Your part holds the mouthpiece end of a trombone's hand slide together. Measure forward from the face where the mouthpiece goes in.

A separate mouthpiece seat fills the first millimetre with its lip, which must stop against your part; its body behind the lip is 13.3 mm in diameter. The slide's inner tube, 14 mm outside and 13.4 mm inside, starts at 3 mm and runs forward. A barrel with a 15.3 mm bore comes on from the front. Its rear face belongs at 23 mm, and a step inside it at 30.5 mm carries a felt stop washer, which your part must meet flush. The left hand's brace stands on the side at 16 mm, on a foot 13 mm across.

That hand carries the whole instrument, about 15 N. All joints must be airtight in moist breath. One per trombone, 1,000 a year.

Three pieces have to end up at fixed depths, so the part works mainly by its shoulders. It is turned from nickel silver and runs from 1 to 30.5 mm.

Inside, a 13.4 mm bore passes the seat's body. At 3 mm it opens to 14.1 mm, which takes the inner tube with solder room. The 2 mm ring left at the back stops the tube on one side and the seat's lip on the other.

Outside, a 16 mm neck runs to 23 mm. The brace's foot ends at 22.5 mm, so it lies wholly on the neck, where the wall is 0.95 mm. A 15.2 mm spigot then enters the barrel; the shoulder sets the barrel's depth, and the spigot's end completes the felt's floor. The spigot's 0.55 mm wall is backed by the barrel soldered round it. The rear edge has a 0.3 mm chamfer.

CAD program (CadQuery, mm):

```python
"""Mouthpiece receiver."""

import cadquery as cq

GAP = 0.1  # solder room on a diameter
EDGE = 0.3
BORE = 13.4
INNER_D = 14
INNER_X = -65
BARREL_L = 45
CAVITY_L = 37.5
NECK_D = 16
SPIGOT_D = 15.2
MOUTH_X = -68
SEAT_LIP_T = 1

shoulder, end = -BARREL_L - MOUTH_X, -CAVITY_L - MOUTH_X

result = (
    cq.Workplane("XY", origin=(0, 0, SEAT_LIP_T))
    .circle(NECK_D / 2)
    .extrude(shoulder - SEAT_LIP_T)
    .faces("<Z")
    .edges()
    .chamfer(EDGE)
    .faces(">Z")
    .workplane()
    .circle(SPIGOT_D / 2)
    .extrude(end - shoulder)
    .faces(">Z")
    .workplane()
    .cboreHole(BORE, INNER_D + GAP, end - (INNER_X - MOUTH_X))
)
```
